In a robot vacuum cleaner, dirt passes from the chassis floor up into a bin that the user lifts out. The joint between the two should leak as little air as possible.

- Datum: the middle of the suction slot, on the chassis floor.
- Chassis: a spigot stands round the slot, 12.4 x 42.4 mm outside, with corners of 3.2 mm radius.
- Bin: its flat foot rests 2.1 mm above the floor. The opening in it is 13.1 x 43.1 mm, with corners of 3.55 mm radius, and goes over the spigot.
- A boss 4.8 mm across stands 15.5 mm behind the datum.
- The lid above leaves the bin 0.25 mm of lift. The seal has to hold over that range.
- It may push the bin up with no more than 2 N.
- Suction is about 1.2 kPa. Dust and daily removal of the bin are normal.
- Quantity: 100,000 a year.

A soft seal has to fill a 2.1 mm gap and hardly push. I choose open-cell foam 3 mm thick, squeezed by 0.9 mm. If the bin lifts by its 0.25 mm, 0.65 mm of squeeze is left.

The ring is 3.2 mm wide and follows the slot's rounded outline. Its inner edge is 12.7 x 42.7 mm, which slips over the spigot with 0.15 mm to spare and so centres the ring. Its outer edge is 19.1 x 49.1 mm, well clear of the boss. About 3 mm of the width lies under the bin's foot.

The ring's area is close to 370 mm². With a grade that gives about 4 kPa at this squeeze, it pushes with 370 x 0.004 = 1.5 N, inside the 2 N allowed. Closed-cell foam would leak less, but push harder.

It is a flat shape of constant thickness, so it is cut from self-adhesive sheet on a steel-rule die and stuck to the chassis.

CAD program (FreeCAD, mm):

```python
"""Inlet gasket. Soft open-cell foam, 4 kPa at its squeeze.
The datum, the middle of the slot on the chassis floor, lies at x = -14, y = 0, z = 0; z points up."""

import FreeCAD as App
import Part
from FreeCAD import Vector

SLOT_X0 = -19
SLOT_X1 = -9
SLOT_Y = 20
SPIGOT_WALL = 1.2
GASKET_T = 3
CHIMNEY_OUT = SPIGOT_WALL + 0.35  # 13 x 43: 4 litres a second rise at 7 m/s


def suction_slot(out=0):
    box = Part.makeBox(
        SLOT_X1 - SLOT_X0 + 2 * out,
        2 * (SLOT_Y + out),
        GASKET_T,
        Vector(SLOT_X0 - out, -SLOT_Y - out, 0),
    )
    uprights = [e for e in box.Edges if abs(e.CenterOfMass.z - GASKET_T / 2) < 1e-3]
    return box.makeFillet(2 + out, uprights)


result = suction_slot(CHIMNEY_OUT + 3).cut(suction_slot(CHIMNEY_OUT - 0.2))
Part.show(result)
```
